The two fixed uprights of a stacker's mast need joining near the top, by a piece that also anchors the lift chains. Datums are the mast's middle and the uprights' front faces, which lie from 282 to 337 mm off the middle.

Two M16 chain anchors pull up with 13 kN each, 68 ahead of those faces and 182 off the middle. A cylinder stay takes two M10 screws, 67 ahead and 30 off. A limit switch sits on top with M5 screws 30 ahead, 240 and 264 off. A cable trough lies against a face 36 ahead, with an M5 screw 138 off on the same side as the switch. Lifting ears meet both ends, 337 off. The moving mast passes behind and reaches 5 mm ahead of the faces. Indoors; 200 a year.

The anchors bend this piece like a beam between the uprights: 13,000 N × 129 mm from anchor to the middle of the weld. Through an anchor hole the section is 61 − 17.5 = 43.5 mm wide. In 30 mm plate that gives 1,677,000 / (43.5 × 30² / 6) = 257 MPa, so it has to be S355 and not mild steel.

The plate is cut flat. Its rear edge stands 36 ahead of the uprights in the middle, where it backs the trough, and steps back to 16 ahead under the limit switch. Both clear the moving mast. Only the ends reach the uprights' faces, where they are welded. The front corners are eased with a 120 radius. The stay's holes are tapped in the plate, and the trough's is tapped into its edge. The switch holes are repeated on the other side.

CAD program (FreeCAD, mm):

```python
"""Top tie.

The uprights' front faces are at x = -288, and ahead of them is -x; y is 0 in the mast's middle, and z is 0 on the underside.
"""

import math
import FreeCAD as App
import Part
from FreeCAD import Vector


def both(points, axis=1):
    """The points, and their mirror images in reverse order; axis is the coordinate that changes sign."""
    return [*points, *(tuple(-c if k == axis else c for k, c in enumerate(p)) for p in reversed(points))]


def grid(us, vs):
    return [(u, v) for u in us for v in vs]


def pm(*sizes):
    return [s * size for size in sizes for s in (-1, 1)]


BACK_X = -339
BACK_T = 15
BACK_FACE = BACK_X + BACK_T
FLANGE_T = 16
TRACK = 80
WIDE = 55
OUTER_X = -232
OUTER_Y = 337
OUTER_FRONT = OUTER_X - TRACK / 2 - FLANGE_T
TIE_Z = 1699
TIE_T = 30
TIE_FRONT = -385
CAM_Y = -252
STAY_SCREWS = grid((-355,), pm(30))
CHAIN_Y = 182
SHEAVE_X = -298
SHEAVE_R = 58
TROUGH_Y = -151
TROUGH_SCREWS = (745, 1714)
LIMIT_SCREWS = [(-318, CAM_Y - 12), (-318, CAM_Y + 12)]
CLEAR = {3: 3.4, 4: 4.5, 5: 5.5, 6: 6.6, 8: 9, 10: 11, 12: 13.5, 16: 17.5}  # ISO 273 clearance holes


def outline(points):
    """A face from corners (u, v) or (u, v, radius)."""
    corners = [Vector(p[0], p[1], 0) for p in points]
    around = zip(corners[-1:] + corners[:-1], corners, corners[1:] + corners[:1])
    bends = []
    for (a, b, c), p in zip(around, points):
        if len(p) < 3:
            bends.append((b, None, b))
            continue
        radius = p[2]
        into, away = (b - a).normalize(), (c - b).normalize()
        turn = into.getAngle(away)
        reach = radius * math.tan(turn / 2)
        crown = b + (away - into).normalize() * (radius * (1 / math.cos(turn / 2) - 1))
        bends.append((b - into * reach, crown, b + away * reach))
    edges = []
    for (start, crown, end), following in zip(bends, bends[1:] + bends[:1]):
        if crown is not None:
            edges.append(Part.Arc(start, crown, end).toShape())
        edges.append(Part.LineSegment(end, following[0]).toShape())
    return Part.Face(Part.Wire(edges))


def holes(points, d, start=-1, end=60):
    return [Part.makeCylinder(d / 2, end - start, Vector(x, y, start)) for x, y in points]


def drilled(points, d, mouth, bottom):
    """Blind holes along x that end in the drill's point."""
    way = math.copysign(1, bottom - mouth)
    along = Vector(way, 0, 0)
    drills = []
    for y, z in points:
        shank = Part.makeCylinder(d / 2, abs(bottom - mouth) + 1, Vector(mouth - way, y, z), along)
        tip = Part.makeCone(d / 2, 0, 0.3 * d, Vector(bottom, y, z), along)
        drills.append(shank.fuse(tip))
    return drills


inner = OUTER_Y - WIDE + 3
tie = outline(both([
    (TIE_FRONT, 195, 120),
    (-336, OUTER_Y),
    (OUTER_FRONT, OUTER_Y),
    (OUTER_FRONT, inner),
    (-304, inner, 8),
    (-304, 228, 8),
    (BACK_FACE, 200, 20),
])).extrude(Vector(0, 0, TIE_T))

cuts = holes(grid((SHEAVE_X - SHEAVE_R,), pm(CHAIN_Y)), CLEAR[16])
cuts += holes(STAY_SCREWS, 10)
cuts += holes(both(LIMIT_SCREWS), CLEAR[5])
cuts += drilled([(TROUGH_Y + 13, TROUGH_SCREWS[1] - TIE_Z)], 5, BACK_FACE, BACK_FACE - 15)

result = tie.cut(cuts)
Part.show(result)
```
